- Seats a hydraulic motor on the inner side of a 10 mm steel plate; the motor drives a chain beyond that plate.
- Datum: the motor's axis and the plate's inner face.
- Motor: SAE A flange, 18 mm thick, round at radius 52, with ears of radius 12. Spigot 82.55 across and 6 high; M12 x 30 screws 106.4 mm apart.
- Shaft: its key lies from 18 to 63 mm beyond the motor's face.
- Chain sprocket: its 35 mm hub starts 12 mm beyond the plate's inner face, and must sit wholly on the key.
- The plate has a 58 mm hole for the shaft. Fluid grease stands behind it and must not leak.
- Motor torque up to 341 N m; chain pull 6.5 kN, 39 mm beyond the plate's inner face.
- Outside: sludge and water.
- Yearly need: 60.

The key and the screws bracket the thickness. For the sprocket's hub to stay on the key, the pad may be 6 to 16 mm thick; the M12 screws reach 12 mm into it. At 15 mm it meets both.

It is laser-cut from S355 in the motor flange's shape with 4 mm added all round, which gives the weld to the plate a ledge outside the motor. The bore, the O-ring's seat and the threads are then machined.

The spigot's bore is 82.75 mm, so the spigot takes the chain's sideways pull and the screws don't. At 341 N m each screw carries 341 / 0.1064 = 3.2 kN across its axis. The chain also tilts the motor, since it pulls 39 + 15 = 54 mm beyond the motor's face: 6.5 x 54 = 351 N m. Even if one screw held that alone, at the flange's radius of 52 mm, its tension would be 351 / 0.052 = 6.8 kN; an M12 screw in A4-80 yields at about 50 kN.

A counterbore 89 mm across and 2 deep holds an O-ring of 2.5 mm cord round the spigot, and keeps grease in and water out. The threads go right through, outside that ring. The plate behind covers them but doesn't seal them: the weld runs round the pad's outside, so grease can creep between pad and plate into the threads and out along dry screws, and water can come in the same way. Both screws are therefore set in medium-strength anaerobic thread sealant, which fills the threads and locks them too. It is put on anew whenever the motor has been off.

CAD program (CadQuery, mm):

```python
"""Motor pad. z = 0 is the motor's face; the inner face of the plate that it is welded to lies at z = -15, and covers its threads."""

import math
import cadquery as cq

O_RINGS = {"Housing O-ring": (72, 2), "Auger motor O-ring": (82, 2.5), "Pump motor O-ring": (100, 2.5), "Volute O-ring": (205, 3), "Inlet O-ring": (116, 3)}
SQUEEZED = 0.8  # of a cord's or a solid gasket's thickness
SAE_SPIGOT = 82.55
SAE_BOLTS = [(0, -53.2), (0, 53.2)]
SAE_FLANGE_R, SAE_EAR_R, SPIGOT_PLAY = 52, 12, 0.4
MOTOR_PAD_T, MOTOR_PAD_MARGIN = 15, 4


def polar(radius, angle, centre=(0, 0)):
    return (centre[0] + radius * math.cos(math.radians(angle)), centre[1] + radius * math.sin(math.radians(angle)))


def o_ring_groove(name):
    """Outer diameter and depth of the counterbore or groove that holds it."""
    bore, cord = O_RINGS[name]
    return bore + 2.8 * cord, SQUEEZED * cord


def sae_flange(margin=0):
    r, ear, pitch = SAE_FLANGE_R + margin, SAE_EAR_R + margin, SAE_BOLTS[1][1]
    lean = math.degrees(math.asin((r - ear) / pitch))
    return (
        cq.Workplane("XY")
        .moveTo(*polar(r, -lean))
        .threePointArc((r, 0), polar(r, lean))
        .lineTo(*polar(ear, lean, SAE_BOLTS[1]))
        .threePointArc((0, pitch + ear), polar(ear, 180 - lean, SAE_BOLTS[1]))
        .lineTo(*polar(r, 180 - lean))
        .threePointArc((-r, 0), polar(r, 180 + lean))
        .lineTo(*polar(ear, 180 + lean, SAE_BOLTS[0]))
        .threePointArc((0, -pitch - ear), polar(ear, -lean, SAE_BOLTS[0]))
        .close()
    )


result = (
    sae_flange(MOTOR_PAD_MARGIN)
    .extrude(-MOTOR_PAD_T)
    .pushPoints([(0, 0)])
    .cboreHole(SAE_SPIGOT + SPIGOT_PLAY / 2, *o_ring_groove("Auger motor O-ring"))
    .pushPoints(SAE_BOLTS)
    .hole(12)  # M12 right through; the screws are set in thread sealant, since the plate behind doesn't seal them
)
```
